The motor of a drill press drives a middle pulley by one V-belt, which the user moves between four levels to change speed. Design the pulley on the motor.

- Motor: 1.1 kW, 1,420 rpm. Upright shaft of 19 mm above a shoulder, 70 mm long, with a 6 mm key whose top is 12 mm from the axis and an M8 thread in the end.
- Middle pulley: pitch diameters 60, 83, 106 and 129 mm, with grooves 9, 27, 45 and 63 mm above the motor shaft's shoulder.
- It must run at about 2,650, 1,650, 990 and 550 rpm.
- Belt: cogged XPZ, 687 mm pitch length, smallest pitch diameter 50 mm. The centres are about 203 mm apart and can close by 16 mm or open by 12 mm.
- It must come off the shaft for service.
- 1,500 a year.

The four speeds give the diameters directly. For 2,650 rpm it is 60 x 2,650 / 1,420 = 112 mm; the others come to about 96, 74 and 50 mm, the last being as tight as the belt may bend. With these steps the centres need to change by only about 8 mm between levels, within the slide's range.

The steps are 18 mm high and line up with the middle pulley's grooves. Groove angles are 38 degrees on the two large steps and 34 on the two small ones, as the belt changes shape when it bends.

The pulley is 72 mm tall, 2 mm more than the shaft, so a washer and M8 bolt clamp the pulley and not the shaft's end. Under the smallest groove 3.3 mm of iron remains over the keyway's corners, enough for the motor's 7.4 Nm.

It is cast in grey iron without a core, then turned, reamed and broached.

CAD program (CadQuery, mm):

```python
"""Motor pulley."""

import cadquery as cq
from math import radians, tan

EDGE = 0.5
STEP = 18
BELT_W = 8.5
BELT_OUT = 2
GROOVE_IN = 9
MOTOR_STEPS = (112, 96, 74, 50)
MOTOR_SHAFT = 19
MOTOR_KEY = (6, 12.3)


def vee(d, k):
    """A belt's groove, from rim to rim: 34 degrees up to 80 mm and 38 above."""
    z, slope = (k + 0.5) * STEP, tan(radians(17 if d <= 80 else 19))
    mouth, floor = BELT_W / 2 + BELT_OUT * slope, BELT_W / 2 - GROOVE_IN * slope
    return [
        (d / 2 + BELT_OUT, z - mouth),
        (d / 2 - GROOVE_IN, z - floor),
        (d / 2 - GROOVE_IN, z + floor),
        (d / 2 + BELT_OUT, z + mouth),
    ]


height = len(MOTOR_STEPS) * STEP
bore = MOTOR_SHAFT / 2

# The stepped rims with their grooves, from the bottom up
outside = []
for k, d in enumerate(MOTOR_STEPS):
    rim, z = d / 2 + BELT_OUT, k * STEP
    outside += [(rim, z)] if k else [(rim - EDGE, z), (rim, z + EDGE)]
    outside += vee(d, k)
    outside += [(rim, z + STEP - EDGE), (rim - EDGE, z + STEP)]

# The bore with its edges broken, from the top down
inside = [(bore + EDGE, height), (bore, height - EDGE), (bore, EDGE), (bore + EDGE, 0)]

keyway = cq.Workplane("XY").box(MOTOR_KEY[1], MOTOR_KEY[0], height, centered=(False, True, False))

result = (
    cq.Workplane("XZ")
    .polyline(outside + inside)
    .close()
    .revolve(360, (0, 0, 0), (0, 1, 0))
    .cut(keyway)
)
```
